A toy robot's left forearm is a dummy cannon made as two shells. You have the one facing the body.

Datum: the elbow axis on the joint plane; forward runs along the cannon.

- Upper arm: its side lies 12.4 mm in from the plane and carries a 10 mm trunnion that ends at 16.4, with a 10 × 1.5 O-ring for friction. The arm is 24 mm thick. The cannon swings from 4° to 64° below square to it, and must stop there.
- Outer shell: 3.9 mm spigots, 1 mm high, at 31 forward, 8 down and at 70 forward, 3.8 up, for 2.6 mm screws with 4.9 mm heads.
- Muzzle plate: 37.6 mm across, with a 39.8 × 1.5 mm rim whose back is 86.4 forward, and a 3.2 mm notch on your side.
- Elbow cover: a disc 18 × 2.2 mm.

A child may pull the muzzle with 70 N. Make 100,000 a year.

Two shells close round the elbow and muzzle, so neither needs a fastener of its own. This one is ABS with 1.8 mm walls, drawn square to the joint. The dummy barrels and their ribs all run back toward that plane, so nothing undercuts.

At the elbow a 10.3 mm hole turns on the trunnion. The boss round it starts 13.6 mm in, leaving 1.2 mm for the 1.5 mm ring: a fifth of squeeze. Half of a straight 70 N pull on about 2.2 mm of trunnion gives 35 / (10 × 2.2) = 1.6 MPa. The gap for the upper arm is a wedge, and its ends are the stops.

The muzzle's rim lies between the front lip and a rib 0.3 mm behind it. A 2.8 mm key in the notch stops it turning.

The screw wells are in this half, so the heads face the body. An 18.1 mm recess takes the elbow cover.

CAD program (CadQuery, mm):

```python
"""Cannon inner. The origin is the brief's datum; forward is -Y, up is +Z, and the body lies toward -X."""

import math
import cadquery as cq

WALL = 1.8
RIB_DRAFT = 0.6
SHUT_OFF = 3  # lean of an opening's edges along the pull, where cavity and core shut on each other
LINE_W, LINE_DEEP = 0.8, 0.4  # panel lines
CANNON_DROOP = 19
X, Y, Z = cq.Vector(1, 0, 0), cq.Vector(0, 1, 0), cq.Vector(0, 0, 1)


def polar(r, angle):
    return r * math.cos(math.radians(angle)), r * math.sin(math.radians(angle))


def normals(points):
    """The inward normal of each side of an outline."""
    sides = sides_of(points)
    way = math.copysign(1, sum(a[0] * b[1] - a[1] * b[0] for a, b in sides))
    return [cq.Vector(a[1] - b[1], b[0] - a[0]).normalized() * way for a, b in sides]


def inset(points, by):
    """An outline (u, v, corner) with each side moved inward."""
    inward, out = normals(points), []
    for k, p in enumerate(points):
        m, n = inward[k - 1], inward[k]
        det = m.x * n.y - m.y * n.x
        move = cq.Vector(n.y - m.y, m.x - n.x) * (by / det)
        hollow = (cq.Vector(*points[k - 1][:2]) - cq.Vector(*p[:2])).dot(n) < 0
        r = p[2] if len(p) > 2 else 0
        out.append((p[0] + move.x, p[1] + move.y, r and max(r + by * (1 if hollow else -1), 0.5)))
    return out


def outline(work, points):
    """A closed wire through (u, v, corner). The corner is an arc of that radius."""
    spots, size = [cq.Vector(*p[:2]) for p in points], [p[2] if len(p) > 2 else 0 for p in points]
    for k, c in enumerate(spots):
        near = [(spots[j] - c, 0.47 if size[j] else 0.9) for j in (k - 1, (k + 1) % len(spots))]
        angle = near[0][0].getAngle(near[1][0])
        reach = min(size[k] / math.tan(angle / 2), *(d.Length * share for d, share in near))
        a, b = (c + d.normalized() * reach for d, _ in near)
        work = work.lineTo(a.x, a.y) if k else work.moveTo(a.x, a.y)
        if size[k]:
            crown = c + ((a + b) * 0.5 - c) * (1 / (1 + math.sin(angle / 2)))
            work = work.threePointArc((crown.x, crown.y), (b.x, b.y))
    return work.close()


def frame(axis):
    """Directions of u and v in the plane across an axis: (y, z) or (x, z)."""
    return (Y, Z) if axis.x else (X, Z)


def prism(points, start, end, draft=0):
    """An outline (y, z, corner) drawn along X from start to end, tapering by the draft."""
    near = outline(cq.Workplane("YZ", origin=(start, 0, 0)), points)
    if not draft:
        return near.extrude(end - start)
    far = inset(points, abs(end - start) * math.tan(math.radians(draft)))
    return outline(near.workplane(offset=end - start), far).loft(ruled=True)


def rect(u0, u1, v0, v1):
    return [(u0, v0), (u1, v0), (u1, v1), (u0, v1)]


def rib(u0, u1, v0, v1, tip, root):
    """A rib of that section at its tip, which thickens toward its root."""
    return prism(rect(u0, u1, v0, v1), tip, root, -RIB_DRAFT)


def block(x0, x1, y0, y1, z0, z1):
    return cq.Workplane("XY").box(x1 - x0, y1 - y0, z1 - z0, centered=False).translate((x0, y0, z0))


def turned(axis, at, profile):
    """A body of revolution about the line along X or Y through at; the profile is (radius, place along the axis, corner)."""
    u, v = frame(axis)
    centre, side = u * at[0] + v * at[1], u * 0.6 + v * 0.8
    plane = cq.Plane(centre, side, side.cross(axis))
    return outline(cq.Workplane(plane), profile).revolve(360, (0, 0), (0, 1))


def rod(axis, at, d, start, end, draft=0):
    """A round bar or hole along X or Y: d across at its start, growing by the draft."""
    grow = abs(end - start) * math.tan(math.radians(draft))
    return turned(axis, at, [(0, start), (d / 2, start), (d / 2 + grow, end), (0, end)])


def sides_of(points):
    return list(zip(points, [*points[1:], points[0]]))


def stroke(points, width=LINE_W):
    """The outline of a line of that width through (u, v)."""
    spots, sides = [cq.Vector(*p) for p in points], ([], [])
    ways = [(b - a).normalized() for a, b in zip(spots, spots[1:])]
    for c, before, after in zip(spots, [ways[0], *ways], [*ways, ways[-1]]):
        across = Z.cross(before + after).normalized()
        across = across * (width / 2 / across.dot(Z.cross(before)))
        for side, spot in zip(sides, (c + across, c - across)):
            side.append((spot.x, spot.y))
    return sides[0] + sides[1][::-1]


SPIGOT_D, SPIGOT_L, WELL_D, WELL_FLOOR, WELL_WALL = 3.9, 1, 5.4, 2.6, 1.3
FAR = 55  # reaches through any half shell


def boss(at):
    return rod(X, at, WELL_D + 2 * WELL_WALL, 2, -FAR, RIB_DRAFT)


def screw_hole(at):
    """The bore of a screw's well."""
    steps = [(0, -2), (SPIGOT_D / 2 + 0.1, -2), (SPIGOT_D / 2 + 0.1, SPIGOT_L + 0.15), (1.45, SPIGOT_L + 0.15),
             (1.45, WELL_FLOOR), (WELL_D / 2, WELL_FLOOR), (WELL_D / 2 + 0.6, FAR), (0, FAR)]
    return turned(X, at, [(r, -h) for r, h in steps])


ARM_HALF = 12
CHEEK = [(-27, -17, 3), (-20, -23, 3), (3, -19, 3), (15, -8, 9), (15, 7, 9), (5, 21, 3), (-27, 14, 3)]
CHEEK_LINES = [[(-23.5, -12), (-12, -14.2), (3, -14.8)], [(-20.5, -12.8), (-19.5, -20.5)]]  # the plate under the elbow
CHEEK_X, CAP_SEAT_X, CAP_SEAT_D = 16.5, 19, 25
SIGHT = [(-36, 10, 0), (-15, 10, 0), (-17, 21, 1.5), (-27, 26, 1.5)]
DRUM = [(0, -19), (17, -19.5), (23, -25, 2), (23.5, -39, 1.5), (20, -41), (12, -53), (12, -80), (21.8, -81.8, 1), (22, -89.8, 1), (0, -91)]  # radius, y
FLUTES = [(3.2, -15.7, 2), (4.2, -14.6, 0.8), (12.4, -14.2, 4), (12.4, -7.4, 1), (16, -6.6, 2.2), (15, -1.6, 2.2), (13.4, -0.6, 0.6), (17.5, 0, 3.8), (17.2, 8.2, 3.8),
          (11, 9, 0.8), (11.6, 13.2, 2), (4.6, 13.8, 0.8), (4, 17.6, 3.8)]


def elbow_form(wall):
    cheek = prism(inset(CHEEK, wall), 1 if wall else 0, wall - CHEEK_X, 1.5)
    if wall:
        return cheek
    seat = turned(X, (0, 0), [(0, -15), (CAP_SEAT_D / 2 + 0.5, -15), (CAP_SEAT_D / 2, -CAP_SEAT_X, 1), (0, -CAP_SEAT_X)])
    return cheek.faces("<X").edges().fillet(1.2).union(seat)


def cannon_form(wall=0):
    start = 1 if wall else 0
    profile = [(max(r, 0) if old[0] else 0, y, c) for old, (r, y, c) in zip(DRUM, inset(DRUM, wall))]
    flutes = [(-x, z, r) for x, z, r in inset([(-3, -16, 0), *FLUTES, (-3, 17.8, 0)], wall)]
    barrel = outline(cq.Workplane("XZ", origin=(0, -85, 0)), flutes).extrude(-47)
    rounds = turned(Y, (0, 0), profile).union(barrel).intersect(block(-40, start, -100, 0, -40, 40))
    sight = prism(inset(SIGHT, wall), start, wall - 6.5, 4)
    return rounds.union(sight).union(elbow_form(wall))


TRUNNION_D = 10
FRICTION_X = 13.6
ELBOW_UP, ELBOW_DOWN = 15, 45
CANNON_SCREWS = [(-31, -8), (-70, 3.8)]
CAP_D = 18
ELBOW_GAP_X, ELBOW_STOP_X = 13.3, 5
MUZZLE_R = 18.8
MUZZLE_Y = -87.9


def elbow_opening(droop):
    """The gap in which the upper arm swings. Its ends are the elbow's stops: they flare toward the parting plane, and meet the arm at the edges of its flat."""
    (z0, y0), (z1, y1) = polar(1, droop - ELBOW_UP), polar(1, droop + ELBOW_DOWN)
    front, back = (-z0 * ARM_HALF, y0 * ARM_HALF), (z1 * ARM_HALF, -y1 * ARM_HALF)
    shape = [(0, -1), back, (back[0] + 40 * y1, back[1] + 40 * z1), (front[0] + 40 * y0, front[1] + 40 * z0), front]
    return prism(inset(shape, (ELBOW_GAP_X - ELBOW_STOP_X) * math.tan(math.radians(SHUT_OFF))), -ELBOW_GAP_X, 1, -SHUT_OFF)


def keeper(y, bore):
    """A rib behind a trapped rim, and a key at the side of it."""
    return [rib(y + 0.3, y + 1.6, -30, 30, 2, -25).cut(rod(Y, (0, 0), 2 * bore, y - 1, y + 3)),
            block(-30, -(bore + 0.7), y - 3, y + 0.5, -1.4, 1.4)]


room = cannon_form(WALL).cut(rod(X, (0, 0), 15, -FRICTION_X, -20))
for at in CANNON_SCREWS:
    room = room.cut(boss(at))
for piece in keeper(MUZZLE_Y + 1.5, MUZZLE_R - 1.4):
    room = room.cut(piece)

arm = cannon_form().cut(room)
for at in CANNON_SCREWS:
    arm = arm.cut(screw_hole(at))
arm = (
    arm.cut(elbow_opening(CANNON_DROOP))
    .cut(rod(X, (0, 0), TRUNNION_D + 0.3, 0, -25))
    .cut(rod(X, (0, 0), CAP_D + 0.1, 2 - CAP_SEAT_X, -25))
)
for line in CHEEK_LINES:
    arm = arm.cut(prism(stroke(line), LINE_DEEP - CHEEK_X, -CHEEK_X - 0.2))
arm = arm.cut(rod(Y, (0, 0), 2 * MUZZLE_R + 0.3, -93, MUZZLE_Y + 0.5))
arm = arm.cut(rod(Y, (0, 0), 60, -31.4, -30.6).cut(rod(Y, (0, 0), 45.6, -32, -30)))  # line round the drum

result = arm
```
